This shaft carries a robot's track wheel and a second wheel outside it, while another shaft turns inside it. Stations are in mm outward from the hull's centre line.
- Ball bearings 35 × 55 × 10 at 106–116 and 129–139; lip seal for 40 mm at 139–146.
- Sprocket at 84–104.4, bore 35, keyway 10 mm wide. Only half of the shafts carry one, but all should be alike.
- The wheels have 40 mm bores and fill 156–193. Three M8 × 50 screws on a 60 mm circle, heads at 197, clamp them.
- The inner shaft is 20 mm and runs in a 20 × 26 × 20 needle bearing at 176–196. A thrust washer begins at 196.2.
- Torque 36 N·m at peak; worst side load 660 N at station 212.
- The shaft must not creep along its bearings.
- 160 a year.

Everything here is round and on one axis, so the shaft is turned, then the key seat is milled and the flange tapped. I choose 7075-T6 for its threads and key seat at low mass.

In bending, the worst section is the 35 mm journal in the outer bearing, at station 134, bored to 22 mm: 660 N × 78 mm / 3,550 mm³ = 14.5 MPa. The torque makes the key seat worse still, as its floor is only 1.5 mm thick over the bore. With 610 mm² inside the middle of the wall, that is 36,000 N·mm / (2 × 610 mm² × 1.5 mm) = 20 MPa in shear, equal to 34 MPa in tension; 7075-T6 yields at about 500 MPa. The bore clears the inner shaft by 1 mm all round and opens to 25.96 mm to grip the needle bearing.

The bearing seats are 35.01 mm for a light press. Inboard of them the shaft drops to 34.98 mm, so the sprocket slides on until its last 2 mm, which grip lightly. A 40 mm shoulder stops the outer bearing and gives the seal its running face; a circlip groove at 104.4–106 holds the inner one. Common grey anodising is too thin for a seal: the lip would wear through it, cut a groove in the soft 7075 and leak. So I have the running face hard anodised 0.05 mm thick, and polished to 40 mm h11 and Ra 0.2–0.8 µm. All the rest of the shaft keeps the common grey and is masked meanwhile, as the same layer would add 0.05 mm to the diameters that the wheels and sprocket slide on.

The 78 mm flange is 9 mm thick, and the M8 screws use all of it. A 39.95 mm pilot centres both wheels.

The model, in CadQuery:

```python
"""Wheel shaft. The hollow shaft that turns a track wheel and the second wheel outside it."""

import cadquery as cq

WEB_X = 156
DRIVE_PILOT = 40
DRIVE_PCD = 60
AXLE_END_X = 196
AXLE_SEATS = (106, 129)
SHAFT_PLAY = 0.02
CHAIN_X = 93
AXLE_BEARING, AXLE_SEAL, NEEDLE_BEARING = (35, 55, 10), (40, 55, 7), (20, 26, 20)
SPROCKET_KEY = (10, 8, 18, 5)
SPROCKET_KEY_X = CHAIN_X + 1.5
SLIP = 0.05  # comes off every pilot that slides into a bore
PRESS, JOURNAL = 0.02, 0.01  # the needle bearing's bore is R7, drawn 2 x PRESS under size; a ball bearing's journal is k5


def turned(*profile):
    """Revolves a closed profile of (diameter, station) corners; a third number chamfers that corner."""
    spots, outline = [cq.Vector(p[0] / 2, p[1]) for p in profile], []
    for k, (spot, p) in enumerate(zip(spots, profile)):
        beside = (spots[k - 1], spots[(k + 1) % len(spots)])
        outline += [spot + (other - spot).normalized() * p[2] for other in beside] if len(p) > 2 else [spot]
    return cq.Workplane("XZ").polyline(outline).close().revolve(360, (0, 0, 0), (0, 1, 0))


def key_seat(d, key, station):
    """The slot for a DIN 6885 key, from the +X side of a shaft."""
    return (
        cq.Workplane("YZ", origin=(d / 2 - key[3], 0, station))
        .slot2D(key[2], key[0], 90)
        .extrude(key[1])
    )


d, shoulder, needle = AXLE_BEARING[0], AXLE_SEATS[1] + AXLE_BEARING[2], AXLE_END_X - NEEDLE_BEARING[2]
shaft = turned(
    (22, 84, 0.5), (d - SHAFT_PLAY, 84, 1), (d - SHAFT_PLAY, AXLE_SEATS[0] - 4), (d + JOURNAL, AXLE_SEATS[0] - 3),
    (d + JOURNAL, AXLE_SEATS[0] - 1.6), (d - 2, AXLE_SEATS[0] - 1.6), (d - 2, AXLE_SEATS[0]),  # DIN 471 groove
    (d + JOURNAL, AXLE_SEATS[0]), (d + JOURNAL, shoulder), (AXLE_SEAL[0], shoulder, 0.5),
    (AXLE_SEAL[0], WEB_X - 9), (78, WEB_X - 9, 0.5), (78, WEB_X, 0.5),  # the seal's face is drawn over its hard anodising
    (DRIVE_PILOT - SLIP, WEB_X), (DRIVE_PILOT - SLIP, AXLE_END_X, 1), (NEEDLE_BEARING[1] - 2 * PRESS, AXLE_END_X, 0.5),
    (NEEDLE_BEARING[1] - 2 * PRESS, needle), (22, needle),
)
drive_holes = (
    cq.Workplane("XY", origin=(0, 0, WEB_X))
    .polarArray(DRIVE_PCD / 2, 0, 360, 3)
    .circle(8 / 2)
    .extrude(-9)
)

result = shaft.cut(drive_holes).cut(key_seat(d, SPROCKET_KEY, SPROCKET_KEY_X))
```
